- Carries the rotor of a stepper motor and brings its torque out at both ends.
- Datum: the motor's mounting face; positions run rearward, and the body ends at 34 mm.
- Front end: at least 20 mm beyond the face. Rear end: at least 14 mm beyond the body. Both are 5 mm (0, -0.012) for pulleys, with a flat leaving 4.5.
- Bearings: 5 mm bore, at 1.5 to 6.5 and 26.6 to 31.6, pressed on.
- Rotor cores: steel, bore 5.05 with a 0.3 countersink on the side toward the magnet, at 8.5 to 15.5 and 17.6 to 24.6, pressed on from opposite ends with about 2 kN.
- Between each core and its bearing: a plastic spacer, bore 5.2 and 2 mm long, which stops the bearing.
- Between the cores a brittle ring magnet, 18 × 6.6 × 2, magnetised along the axis. It may not take the press force, and its flux must go through the cores.
- Loads: 28 N sideways 20 mm ahead of the face, 10 N along the axis, 0.137 N m.
- 50,000 a year, for dry rooms.

A magnetic shaft would bridge the magnet: 33 mm² of steel at 1.5 T leaks 50 µWb, about a fifth of its flux. Stainless 303 is non-magnetic and turns well.

A collar 6.5 mm across and 2.1 wide stops both cores. The 2 mm magnet sits round it with 0.05 mm of glue on each side, free of the press force. The collar also sets the bar size, 6.5 mm.

Diameters step down outward, so each piece slides to its seat: 5.06 for the cores, 5.005 for the bearings and 4.99 at the ends. Cones 1 and 0.5 mm long lead onto the seats. All of these are ground in one centreless plunge.

The shaft is 74 mm long and stands out 23.5 mm in front and 16.5 behind. The flats are 20 and 14 mm long and face the same way, so one holding mills both. At the front bearing, 28 N × 24 mm on a 5 mm section gives 55 MPa, well below yield.

The part in CadQuery (millimetres):

```python
"""Shaft. The front tip is z = 0; both flats look toward +x."""

import cadquery as cq

SHEET = 0.5
STATOR_SHEETS = 38
STACK = STATOR_SHEETS * SHEET
CAP = 7.5  # from a cap's end face to its seat on the stack
LENGTH = STACK + 2 * CAP
SHAFT_D, FLAT_DEPTH, TIP_CHAMFER = 5, 0.5, 0.7
END_D = SHAFT_D - 0.01  # within 0, -0.012: bearings and pulleys slide on
FRONT_END, FRONT_FLAT = 23.5, 20
REAR_END = 16.5
REAR_FLAT = 14
SHAFT_LENGTH = FRONT_END + LENGTH + REAR_END
JOURNAL_D = 5.005  # k5, pressed into the inner rings
CORE_SEAT_D = 5.06
JOURNAL_RAMP, SEAT_RAMP = 0.5, 1  # lengths of the cones that lead onto journals and seats
COLLAR_D, COLLAR_R = 6.5, 0.2  # both cores stop on it, so the press never loads the magnet
CORE_SHEETS = 14
CORE = CORE_SHEETS * SHEET
MAGNET_T = 2
GLUE_LINE = 0.05  # on each face of the magnet
COLLAR_W = MAGNET_T + 2 * GLUE_LINE
SPACER_T = 2
BEARING_W = 5
FRONT_BEARING_AT = 1.5
FRONT_CORE_AT = FRONT_BEARING_AT + BEARING_W + SPACER_T
COLLAR_AT = FRONT_CORE_AT + CORE
REAR_CORE_AT = COLLAR_AT + COLLAR_W


def is_rim(edge, d, z):
    """Whether the edge is a round one of diameter d at height z."""
    return edge.geomType() == "CIRCLE" and abs(edge.radius() - d / 2) < 1e-4 and abs(edge.Center().z - z) < 1e-4


def shaft_side(rear):
    """Radius and z from one tip to the collar's root: end, ramp, journal, ramp, core seat."""
    tip, root, way = (SHAFT_LENGTH, FRONT_END + REAR_CORE_AT, 1) if rear else (0, FRONT_END + COLLAR_AT, -1)
    journal_end = CORE + SPACER_T + BEARING_W
    steps = [(END_D, journal_end + JOURNAL_RAMP), (JOURNAL_D, journal_end), (JOURNAL_D, CORE + SEAT_RAMP), (CORE_SEAT_D, CORE), (CORE_SEAT_D, 0)]
    return [(END_D / 2, tip), *[(d / 2, root + way * reach) for d, reach in steps]]


front, rear = shaft_side(rear=False), shaft_side(rear=True)
roots = front[-1][1], rear[-1][1]
shaft = (
    cq.Workplane("XZ")
    .polyline([(0, 0), *front, *[(COLLAR_D / 2, z) for z in roots], *reversed(rear), (0, SHAFT_LENGTH)])
    .close()
    .revolve(360, (0, 0), (0, 1))
    .faces("<Z or >Z")
    .edges()
    .chamfer(TIP_CHAMFER)
    .edges()
    .filter(lambda edge: any(is_rim(edge, CORE_SEAT_D, z) for z in roots))
    .fillet(COLLAR_R)
)
for start, length in ((0, FRONT_FLAT), (SHAFT_LENGTH - REAR_FLAT, REAR_FLAT)):
    flat = cq.Workplane("XY", origin=(SHAFT_D / 2, 0, start)).box(2 * FLAT_DEPTH, SHAFT_D, length, centered=(True, True, False))
    shaft = shaft.cut(flat)

result = shaft
```
